Five joints on a powered wheelchair, four of them under actuator load that can change direction, each need a pin: 25 a year. The pin passes through a fork 36 mm wide overall, with two 7.7 mm cheeks and a 20.6 mm gap, and through a 20 mm wide eye between them. All bores are 10 mm H7. The strongest actuator stalls at 7 kN. The eye swings slowly, through less than 80°, without lubrication. Service staff must be able to draw the pin out sideways to change an actuator, indoors and with simple tools.

Bending between the cheeks decides the material. With 7 kN spread over the eye, the moment is 3,500 x (14.15 - 5) = 32 N m, which gives 330 MPa in a 10 mm pin. Soft stainless would yield, so I take 420, turned with stock left on, then hardened and ground. The hard surface also suits a dry joint.

The journal is 9.96 mm, a running fit in the H7 bores, and plain from end to end because nothing is pressed in. A 15 mm head, 2 mm thick, stops it on one side. On the other, a groove 8 mm in diameter takes a standard clip, so the pin comes out once that is off. The groove starts 36.6 mm from the head: this leaves 0.6 mm of end play, and keeps the weakened section outside the loaded length.

CAD program (CadQuery, mm):

```python
"""Eye pin."""

import cadquery as cq

LEAD_IN = 0.5
RUNNING = 0.04
PIN_TIP = 2
PIN_ROOT = 0.4
END_PLAY = 0.6
EYE_D = 10
EYE_PIN_HEAD = (15, 2)
EYE_PIN_GROOVE = (8, 1.05)
CLEVIS_WIDTH = 36

head = EYE_PIN_HEAD
journal = EYE_D - RUNNING
length = CLEVIS_WIDTH + END_PLAY
groove = EYE_PIN_GROOVE
end = length + groove[1] + PIN_TIP

profile = [
    (0, -head[1]),
    (head[0] / 2 - LEAD_IN, -head[1]),
    (head[0] / 2, -head[1] + LEAD_IN),
    (head[0] / 2, 0),
    (journal / 2 + PIN_ROOT, 0),
    (journal / 2, PIN_ROOT),
    (journal / 2, length),
    (groove[0] / 2, length),
    (groove[0] / 2, length + groove[1]),
    (journal / 2, length + groove[1]),
    (journal / 2, end - LEAD_IN),
    (journal / 2 - LEAD_IN, end),
    (0, end),
]

result = cq.Workplane("XZ").polyline(profile).close().revolve(360, (0, 0, 0), (0, 1, 0))
```
